Inside a tilting screen head, one part must join the front shell to the tilt axis. Coordinates from the face's centre: x across, y up, z backward.

- Front shell: screw bosses end at z 12, at (±16, −134) and (±28, 126), for 2.9 mm screws.
- Tilt axis: along x at y 52, z 72. A bush seat, 17 mm in diameter, is needed between x 28 and 30.
- Gearmotor: mounts against x 30 from outside, on that axis. M3 screws at (y, z) = (55.3, 89.4), (69.1, 67.3), (21.4, 68.2), (35.1, 46.1).
- A second bearing bracket bolts on behind, with M3 at (−41, −100) and (−41, 46).
- Computer board: M3 at (±38.5, 70) and (±38.5, 118). Rear-cover spacers: M3 at (±52, 108).
- The screen's socket at (52, 90) must stay reachable.
- Load: a 20 N touch anywhere on a face 148 × 232.
- 1,000 a year.

A touch at the chin bends the head about an axis 168 mm higher up. A flat plate would flex there, so the plate and the bearing cheek are one folded piece of 2 mm aluminium, light enough to sit at the top of a robot.

The cheek stands at x 28 to 30 and reaches z 95 round the axis. It runs on down to y −110, where it is still 12 mm high, so it works as a rib along the plate. The gearmotor bolts to the same cheek as the bush, which keeps shaft and bearing together. The 17 mm seat is cut at 15 mm in the flat and bored to size after bending, since folding moves a hole and a reamer would only follow it.

The plate is 52 mm wide along the rib and 120 mm at the top, where spacers and computer sit. An extra strip at x −50 to −10 seats the second bracket. Threads come from clinch nuts and standoffs, because 2 mm of aluminium holds only four turns of an M3 thread. A notch 30 mm deep and 25 mm high lays the screen's socket open.

The model, in CadQuery:

```python
"""Head frame."""

import math
import cadquery as cq

SIDES = (1, -1)  # the robot's right, then its left
SHEET = 2
CLEAR = {3: 3.4, 4: 4.5, 5: 5.5, 6: 6.2}
CLINCH_HOLE = {3: 4.2, 4: 5.4}
HEAD_SPLIT = 12


def turn(angle, length=1.0):
    """The two components of a length at an angle."""
    return length * math.cos(math.radians(angle)), length * math.sin(math.radians(angle))


TILT_UP, TILT_DEPTH, CHEEK_X, TILT_MOTOR_ANGLE = 52, 72, 28, 212
TILT_BUSH = (17, 19, 5.7, 1.9)  # diameter, flange diameter, flange thickness, length of the seat
TILT_MOTOR_HOLES = [(x, s * 13) for x in (-12, 28) for s in SIDES]
TILT_MOTOR = cq.Plane(
    origin=(CHEEK_X + SHEET, TILT_UP, TILT_DEPTH), xDir=(0, *turn(TILT_MOTOR_ANGLE)), normal=(-1, 0, 0)
)
HEAD_FRAME_SCREWS = [(s * x, y) for x, y in ((16, -134), (28, 126)) for s in SIDES]
HEAD_SPACERS = [(s * 52, 108) for s in SIDES]
CHEEK_SPAN, CHEEK_TOE = (-110, 56), 24  # the cheeks run down to the chin as ribs, which carry a touch on the face to the axle
CHEEK_SEAT = (CHEEK_SPAN[0] - 2, 76)
COMPUTER_UP = 94
CHEEK_SCREWS = [(-41, y) for y in (CHEEK_SPAN[0] + 10, 46)]
COMPUTER_HOLES = [(s * 38.5, t * 24) for s in SIDES for t in SIDES]
FACE_SOCKET = (52, 90, 7)


def rounded_plate(center, width, height, r):
    """A sheet with round corners, on the split of the head."""
    return (
        cq.Workplane("XY", origin=(*center, HEAD_SPLIT))
        .rect(width, height)
        .extrude(SHEET)
        .edges("|Z")
        .fillet(r)
    )


def pins(points, d):
    """Round cutters through the plate."""
    return cq.Workplane("XY", origin=(0, 0, HEAD_SPLIT)).pushPoints(points).circle(d / 2).extrude(SHEET)


def cheek():
    """A cheek that stands up from the head's frame to the tilt axis."""
    low, high = CHEEK_SPAN
    outside, r = CHEEK_X + SHEET, SHEET
    bent = (
        cq.Workplane("XZ", origin=(0, 80, 0))
        .moveTo(0, HEAD_SPLIT)
        .lineTo(CHEEK_X - r, HEAD_SPLIT)
        .tangentArcPoint((r + SHEET, r + SHEET))
        .lineTo(outside, 100)
        .lineTo(CHEEK_X, 100)
        .lineTo(CHEEK_X, HEAD_SPLIT + SHEET + r)
        .tangentArcPoint((-r, -r))
        .lineTo(0, HEAD_SPLIT + SHEET)
        .close()
        .extrude(80 - low)
    )
    outline = (
        cq.Workplane("YZ")
        .polyline([(low, 0), (high, 0), (high, 36), (75, 58), (75, 80), (62, 95), (48, 95), (-14, 50), (low, CHEEK_TOE)])
        .close()
        .extrude(60, both=True)
    )
    bush = cq.Workplane("YZ", origin=(-40, TILT_UP, TILT_DEPTH)).circle(TILT_BUSH[0] / 2).extrude(80)
    return bent.intersect(outline).cut(bush)


plate = (
    rounded_plate((0, -30), 2 * (CHEEK_X - SHEET), 220, 4)
    .union(rounded_plate((0, 97), 120, 68, 6))
    .union(rounded_plate((-30, sum(CHEEK_SEAT) / 2), 40, CHEEK_SEAT[1] - CHEEK_SEAT[0], 4))
    .cut(rounded_plate(FACE_SOCKET[:2], 44, 25, 3))  # lays the latch of the panel's socket open
    .cut(pins(HEAD_FRAME_SCREWS, CLEAR[3] + 0.4))
    .cut(pins(HEAD_SPACERS + CHEEK_SCREWS + [(x, y + COMPUTER_UP) for x, y in COMPUTER_HOLES], CLINCH_HOLE[3]))
)

motor_holes = cq.Workplane(TILT_MOTOR).pushPoints(TILT_MOTOR_HOLES).circle(CLEAR[3] / 2).extrude(SHEET)

result = cheek().union(plate).cut(motor_holes)
```
